Inside a robot thumb, a turning screw of 2.3 × 0.5 mm has to push and pull a pair of flat links. This piece rides on the screw and carries them. Datum: the screw's axis, z 0 at the links' pin.

- Guide: a bore of 8.2 mm in the aluminium case, open on one side through a slot 5.3 mm wide.
- Links: they lie either side of the piece with 5.3 mm between them. Their pin, ground to 2.02 mm, is pressed into the links and must turn in the piece, 5.4 mm from the axis.
- Stops: at the end of travel the piece runs against a fixed 2 mm pin that reaches in beside the screw. In one thumb joint this meets the upper end at z 4, in the other the lower end at z −3.5.
- Screw's end: the screw runs right through the piece, except in the second of these joints near full bend. There it ends inside the piece, at z 1.3 at the last.

Force: up to 250 N. Greased, dry. 600 a year.

Three things rub on this piece: screw, guide and pin. Phosphor bronze suits all of them, so no separate bush is needed. It is milled, because of the arm on its side, and then tapped.

The stops fix its ends at z 4 and −3.5. The body is 8.15 mm in diameter, 0.05 mm under the guide, and its flat ends meet the stop pins squarely. Fifteen turns of thread share 250 N at about 10 MPa. At full bend of the second joint the screw fills only the lowest 4.8 mm, chamfer included: nine turns then carry the 250 N at about 16 MPa, near the top of what greased bronze bears on a slow screw.

The arm is a solid block 5.2 mm wide. It fills the slot, so the screw's friction cannot turn the nut, and it fits between the links. Its eye is reamed to 2.04 mm, 0.02 mm over the pin, and runs the full 5.2 mm: 250 / (2.02 × 5.2) = 24 MPa. At least 1.3 mm of bronze stays round the eye, and the outer corners are rounded by 2.3 mm.

The model, in CadQuery:

```python
"""Thumb nut."""

import cadquery as cq

RUN = 0.05  # play of running fits
PIVOT = 0.02  # play of the linkage's ground pins in their reamed eyes, and of its balls
PRESS = 0.02  # interference of bushes and ground h6 pins
PIN_D = 2  # the seat of a link pin in aluminium
LINK_PIN_D = PIN_D + PRESS
RUNNING_EYE = LINK_PIN_D + PIVOT
SCREW_D = 2.3
NUT_HALF = 2.6
NUT_REACH = 5.4
THRUST_BEARING = (3, 8, 3.5)
THRUST_SEAT = THRUST_BEARING[1] + 0.2
THUMB_NUT_Z = (-3.5, 4)

(low, high), tip = THUMB_NUT_Z, NUT_REACH + 2.4

lug = (
    cq.Workplane("XY", origin=(1.5, 0, low))
    .box(tip - 1.5, 2 * NUT_HALF, 2.4 - low, centered=(False, True, False))
    .edges("|Y and >X")
    .fillet(2.3)
)
screw_hole = cq.Workplane("XY", origin=(0, 0, low)).circle(SCREW_D / 2).extrude(high - low)
pin_hole = (
    cq.Workplane("XZ", origin=(NUT_REACH, 0, 0))
    .circle(RUNNING_EYE / 2)
    .extrude(NUT_HALF, both=True)
)

nut = (
    cq.Workplane("XY", origin=(0, 0, low))
    .circle((THRUST_SEAT - RUN) / 2)
    .extrude(high - low)
    .union(lug)
    .cut(screw_hole)
    .cut(pin_hole)
)

result = nut
```
